A microphone capsule, 9.7 mm across, 6.7 mm long and 1 g in mass, has to be held at the top of a plastic post so that handling noise and the product's own loudspeaker reach it as little as possible. Taking the post's end as datum, the post is 17.6 mm across with a 13.6 mm bore, is split lengthwise into two halves that want holding together there, and has a groove 16 mm across from 3.5 to 5.1 mm below its end; round it is a foam lining whose bore is at least 28 mm at this height, and the capsule's two wires leave downward through the post. At least 0.8 mm of soft material must lie beside the capsule, breath is damp, and 200,000 a year are needed.

Softness in all directions and damp breath suggest silicone, compression moulded in one piece. The mould parts at the boot's mouth, and bead and lips are small enough to strip out.

The boot is 17.2 mm inside on a 17.6 mm post, so it grips and draws the two halves together. A bead 1.5 mm high snaps into the groove.

The capsule sits in a cup with a 1 mm wall, 0.4 mm tight on the diameter, with a lip at each end. The cup touches the boot only through a skin 0.6 mm thick, 3 mm above the post. This skin is level with the capsule's middle, so a sideways shake does not rock it. The cup dips 1 mm into the post's bore, with about 1 mm of air round it.

I estimate a resonance near 100 Hz along the axis. Below and around that the mount does not isolate, so rumble has to be checked on samples.

The part in CadQuery (millimetres):

```python
"""Shock mount. Origin: the post's end. A boot, GRIP tight, holds the post's halves together; a skin rises from it and carries the capsule's cup."""

import cadquery as cq

POST_R = 8.8
CAPSULE_D, CAPSULE_H, CUP_WALL, GRIP = 9.7, 6.7, 1, 0.4
BOOT_L, BOOT_WALL, BEAD, BEAD_L = 5, 1.4, 0.7, 1.5
SKIN_T, SKIN_Z = 0.6, 3  # the capsule hangs on this skin, and rings near 100 Hz
CAPSULE_Z = SKIN_Z + (SKIN_T - CAPSULE_H) / 2

boot, inner, lip, top = POST_R - GRIP / 2, (CAPSULE_D - GRIP) / 2, CAPSULE_D / 2 - BEAD, CAPSULE_Z + CAPSULE_H
skin = inner + CUP_WALL / 2  # the skin is rooted in the middle of the cup's wall

cup = (
    cq.Workplane("XZ")
    .polyline([(lip, top + CUP_WALL), (lip, top), (inner, top), (inner, CAPSULE_Z), (lip, CAPSULE_Z), (lip, CAPSULE_Z - CUP_WALL),
               (inner + CUP_WALL, CAPSULE_Z - CUP_WALL), (inner + CUP_WALL, top + CUP_WALL)])
    .close()
    .revolve(360, (0, 0, 0), (0, 1, 0))
)
mount = (
    cq.Workplane("XZ")
    .polyline([(skin, SKIN_Z), (boot, SKIN_Z), (boot, BEAD_L - BOOT_L), (POST_R - BEAD, BEAD_L - BOOT_L), (POST_R - BEAD, -BOOT_L), (boot + BOOT_WALL, -BOOT_L),
               (boot + BOOT_WALL, -BEAD), (boot + SKIN_T, 0), (boot + SKIN_T, SKIN_Z + SKIN_T), (skin, SKIN_Z + SKIN_T)])
    .close()
    .revolve(360, (0, 0, 0), (0, 1, 0))
    .union(cup)
)

result = mount
```
